- A loose marker that shows users of a positioning stage which way its X, Y and Z axes point.
- It stands on the stage's flat metal base, on a free strip 60 mm wide between a recess and the base's edge.
- Three faces at right angles must be large enough for a letter and an arrow that can be read from a metre away.
- It is picked up and put back by hand, and must not scratch the plated base.
- It carries no load. Used indoors, in a laboratory.
- 150 a year.

Three axes at right angles suggest a cube: each face stands square to one axis. A side of 25 mm gives room for a letter and an arrow. Its diagonal is 35 mm, so it fits the 60 mm strip however it is turned.

I mill it from blue acetal. The plastic is softer than the plated base and doesn't scratch it, and the colour sets it off from bare metal. At 150 a year a mould for so plain a block wouldn't pay. A 5 mm hole runs through the middle of one pair of faces. The other four faces are plain, and the lettering is added afterwards.

With only letters and arrows the cube could mislead: it is loose and square, and a quarter turn out, its X arrow points along Y. So the lettering also says which way round it goes back: the Y arrow goes on the plain top face, with the word DATA, 3 mm high, at its tip, and that side is put toward the data connector, which is on the base's +Y side. The cube is set square to the connector's panel. Even if the arrow is aimed at the connector itself, which lies 25° off Y from the cube's place, it stays nearer to Y than to X. The X arrow shares its face with the hole, which leaves 10 mm above for the letter and 10 mm below for the arrow.

CAD program (CadQuery, mm):

```python
"""Axis cube."""

import cadquery as cq

CUBE = 25
CUBE_HOLE = 5

result = (
    # lettered later: on top the Y arrow, toward +Y, with DATA at its tip
    cq.Workplane("XY")
    .box(CUBE, CUBE, CUBE, centered=(True, True, False))
    .cut(
        cq.Workplane("XZ", origin=(0, CUBE / 2, CUBE / 2))
        .circle(CUBE_HOLE / 2)
        .extrude(CUBE)
    )
)
```
